The front segment of a round robot's top holds the controls that people reach for. It lies on a 16-sided rim, 380 mm across flats with a 14 mm wide flange, and is held by M3 threads on a 182.5 mm radius, straight ahead and 45° to each side. Behind it the fixed deck ends 114.5 mm ahead of the centre. It must carry an emergency stop button (22 mm thread, 40 mm head), a 9-way and a 15-way D socket with screws 25 and 33.3 mm apart, a 40 mm fan that blows through it, and a 24 mm beeper with screws 34 mm apart. A person may hit the button with 200 N. It is lifted off for service; 100 a year.

The segment is only 75 mm deep, and the rim's flange takes 14 mm of that. I cut it from 1.9 mm 5052 and fold one tab, 88 mm wide, down from the straight edge. The beeper is screwed to the tab and needs no room in the face; the fold also stiffens part of the edge that nothing supports. The tab stands only 0.5 mm ahead of the deck, so button heads on the beeper's M3 screws, 1.65 mm high, would catch under the deck by 1.15 mm and keep the panel from lifting straight off. Both holes in the tab are therefore countersunk from behind, 6.7 mm across at 90°, for flush M3 screws.

The stop button goes near the middle, 150 mm ahead of the centre, which is 26 mm from the flange. Part of a blow then passes straight into the rim, but the button and socket openings weaken the sheet beside it, so 200 N has to be proved on a sample. The sockets sit next to the button, with the middle of the 9-way 12.5 mm from the edge of the button's head. A usual plug hood, about 16 mm thick, reaches 8 mm, which leaves 4.5 mm between them. With the sockets 5 mm nearer, the hood would rub on the head and could hinder the emergency stop. Fan and beeper each lie under a field of 4.8 mm holes, too small for a finger to enter, with 2 mm of metal between them. The face is anodised.

The part in CadQuery (millimetres):

```python
"""Control panel. The front segment of the top; a tab hangs from its straight edge.

x runs ahead from the robot's centre, y to its left, and z up from the floor, which is 346 mm below the rim.
"""

import math
import cadquery as cq

SHEET = 1.9
CLEAR = {2: 2.1, 2.5: 2.8, 3: 3.4, 4: 4.5, 5: 5.5}
SUNK_HEAD = 2.24  # ISO 10642 head, in thread diameters
FACETS, APOTHEM, RIM = 16, 190, 346
STEP = 360 / FACETS
RIM_SCREW_R = 182.5
CONTROL_TOP = RIM + SHEET
SPLIT_X = 115
CONTROL_FACETS = (14, 0, 2)
DE9, DA15 = (16.3, 25), (24.7, 33.3)  # IEC 60807-3 socket shells: length, screw pitch
D_WIDTH = 7.9
D_CUT = 2.2
STOP_AT = (150, 22)
STOP_D = 22
HOST_AT, JOYSTICK_AT = (151, -10.5), (151, -29.5)  # a plug's hood clears the stop button's head
VENT_D, VENT_GRID, VENT_AT = 4.8, 4.85, (127, -44)
FAN_AT = (141, 65.5)
FAN_PITCH = 32
TAB_Y, TAB_DROP, TAB_RELIEF = (-127, -39), 36, (6.5, 3)
BEEPER_AT, BEEPER_PITCH = (-80, CONTROL_TOP - 22), 34  # y, z


def polar(r, angle):
    return r * math.cos(math.radians(angle)), r * math.sin(math.radians(angle))


CONTROL_PORT_SCREWS = [(x + s * shell[1] / 2, y) for (x, y), shell in ((HOST_AT, DE9), (JOYSTICK_AT, DA15)) for s in (-1, 1)]
FAN_SCREWS = [(FAN_AT[0] + x, FAN_AT[1] + y) for x, y in (polar(FAN_PITCH / math.sqrt(2), 45 + 90 * k + STEP) for k in range(4))]


def d_shape(length, width):
    """Outline of a D-subminiature shell, sides at 10 degrees."""
    return cq.Sketch().trapezoid(length + 0.7, width, 80, angle=180).vertices().fillet(0.28 * width).reset()


def vent_holes():
    """A wedge of holes over the beeper, and a round field over the fan."""
    wedge = [(VENT_AT[0] + VENT_GRID * j, VENT_AT[1] - VENT_GRID * k) for k in range(15) for j in range(k % 2, min(6, 14 - k) + 1, 2)]
    field = [(FAN_AT[0] + VENT_GRID * j, FAN_AT[1] + VENT_GRID * k) for k in range(-3, 4) for j in range(-3, 4) if (j + k) % 2 and math.hypot(j, k) < 3.7]
    return wedge + [p for p in field if min(math.dist(p, s) for s in FAN_SCREWS) > VENT_D + 1.5]


middle, width = sum(TAB_Y) / 2, TAB_Y[1] - TAB_Y[0]

front = cq.Workplane("XY", origin=(SPLIT_X, 0, RIM)).box(APOTHEM, 2 * APOTHEM, SHEET, centered=(False, True, False))
relief = cq.Workplane("XY", origin=(SPLIT_X, middle, RIM)).box(
    2 * TAB_RELIEF[0], width + 2 * TAB_RELIEF[1], SHEET, centered=(True, True, False)
)
tab = (
    cq.Workplane("XZ", origin=(0, middle, 0))
    .moveTo(SPLIT_X + TAB_RELIEF[0], CONTROL_TOP)
    .lineTo(SPLIT_X + 2 * SHEET, CONTROL_TOP)
    .tangentArcPoint((SPLIT_X, CONTROL_TOP - 2 * SHEET), relative=False)
    .lineTo(SPLIT_X, CONTROL_TOP - TAB_DROP)
    .lineTo(SPLIT_X + SHEET, CONTROL_TOP - TAB_DROP)
    .lineTo(SPLIT_X + SHEET, CONTROL_TOP - 2 * SHEET)
    .tangentArcPoint((SPLIT_X + 2 * SHEET, RIM), relative=False)
    .lineTo(SPLIT_X + TAB_RELIEF[0], RIM)
    .close()
    .extrude(width / 2, both=True)
)
panel = (
    cq.Workplane("XY", origin=(0, 0, RIM))
    .polygon(FACETS, 2 * APOTHEM, circumscribed=True)
    .extrude(SHEET)
    .intersect(front)
    .cut(relief)
    .union(tab)
)

for spots, d in ((vent_holes(), VENT_D), ([STOP_AT], STOP_D + 0.3), (CONTROL_PORT_SCREWS, CLEAR[2.5]),
                 (FAN_SCREWS + [polar(RIM_SCREW_R, k * STEP) for k in CONTROL_FACETS], CLEAR[3])):
    panel = panel.cut(cq.Workplane("XY", origin=(0, 0, RIM)).pushPoints(spots).circle(d / 2).extrude(SHEET))
for spot, shell in ((HOST_AT, DE9), (JOYSTICK_AT, DA15)):
    opening = d_shape(shell[0] + D_CUT, D_WIDTH + D_CUT)
    panel = panel.cut(cq.Workplane("XY", origin=(*spot, RIM)).placeSketch(opening).extrude(SHEET))

panel = (
    panel.copyWorkplane(cq.Workplane("ZY", origin=(SPLIT_X, *BEEPER_AT)))
    .pushPoints([(0, s * BEEPER_PITCH / 2) for s in (-1, 1)])
    .cskHole(CLEAR[3], 3 * SUNK_HEAD, 90, SHEET)  # flush behind, so that the panel lifts past the deck
)

result = panel
```
